Before a vacuum interrupter is cast into its epoxy pole, it needs a soft layer round it. Epoxy shrinks as it cures and again in the cold, and on bare ceramic it would crack. Please design that layer.

Heights are from the interrupter's foot. The ceramic is 90 mm across, from 16 to 140 mm. Steel cups 86 mm across close it below and above, up to 156 mm; their outer corners are rounded by 4.5 mm. A copper post 36 mm across rises from the top. The epoxy barrel round all this is 113 mm across, and what you take comes off its wall.

You get the interrupter sealed and finished. The layer lies in the field of a 12 kV pole, so no air may be trapped on either side. It must stay soft from -40 °C up to the heat of casting.

Three per breaker, 6,000 a year.

Silicone stays soft at -40 °C and stands the heat of casting, so it can give way where the epoxy shrinks. It is injected straight over the sealed interrupter. A sleeve pulled on afterwards would trap air at the steps between cups and ceramic, and air there would discharge. So would a gap that opens later: silicone shrinks more than epoxy in the cold, and by itself bonds neither to the interrupter nor to the epoxy. So the interrupter is primed before the injection, and the silicone's outside before the casting.

The layer is 2 mm thick on the ceramic, which makes it 94 mm across and leaves (113 - 94) / 2 = 9.5 mm of epoxy.

The ceramic stands 2 mm proud of both cups. If the outside copied those steps, the epoxy would have sharp inner corners where cracks start. Instead it slopes gently from the cups to the full diameter, with 10 mm radii, and reaches it before the ceramic's edge. So the edges also have their full 2 mm.

At the top it covers the cup as far as the post, with a 7 mm radius round the corner. At the bottom it begins 5 mm above the foot.

The part in CadQuery (millimetres):

```python
"""Cushion. Its origin is on the axis at its lower end, 5 mm above the interrupter's foot; in the heights below, the foot is at 524."""

import cadquery as cq

BOTTLE_FROM = 524
BOTTLE_TO = 680
END_CUP_H = 16
END_CUP_T = 1.5
END_CUP_R = 43
CERAMIC_R = 45
CUSHION_T, CUSHION_FROM = 2, BOTTLE_FROM + 5
POST_D = 36


def outline(points):
    """A polygon; a corner with a third number is rounded by it."""
    sketch = cq.Sketch().polygon([p[:2] for p in [*points, points[0]]])
    for p in points:
        if len(p) > 2:
            sketch.vertices(cq.selectors.NearestToPointSelector((*p[:2], 0))).fillet(p[2]).reset()
    return sketch


def section(points, base=0):
    """Half a round piece as (radius, height), to revolve about Z; base is the height of its origin."""
    return cq.Workplane("XZ").placeSketch(outline([(p[0], p[1] - base, *p[2:]) for p in points]))


def cushion_line():
    """The outside of the interrupter's cushion, upward; it runs smoothly over the ceramic's edges."""
    skin, top = CERAMIC_R + CUSHION_T, BOTTLE_TO + CUSHION_T
    return [(END_CUP_R, CUSHION_FROM), (END_CUP_R + CUSHION_T, CUSHION_FROM, 1), (skin, BOTTLE_FROM + END_CUP_H - 3, 10), (skin, BOTTLE_TO - END_CUP_H + 3, 10), (END_CUP_R + CUSHION_T, top, 7), (POST_D / 2, top)]


def make_cushion():  # takes up the resin's shrinkage on the ceramic
    low, high = BOTTLE_FROM + END_CUP_H, BOTTLE_TO - END_CUP_H
    profile = section([*cushion_line(), (POST_D / 2, BOTTLE_TO), (END_CUP_R, BOTTLE_TO, 3 * END_CUP_T), (END_CUP_R, high), (CERAMIC_R, high), (CERAMIC_R, low), (END_CUP_R, low)], CUSHION_FROM)
    return profile.revolve(360, (0, 0, 0), (0, 1, 0))


result = make_cushion()
```
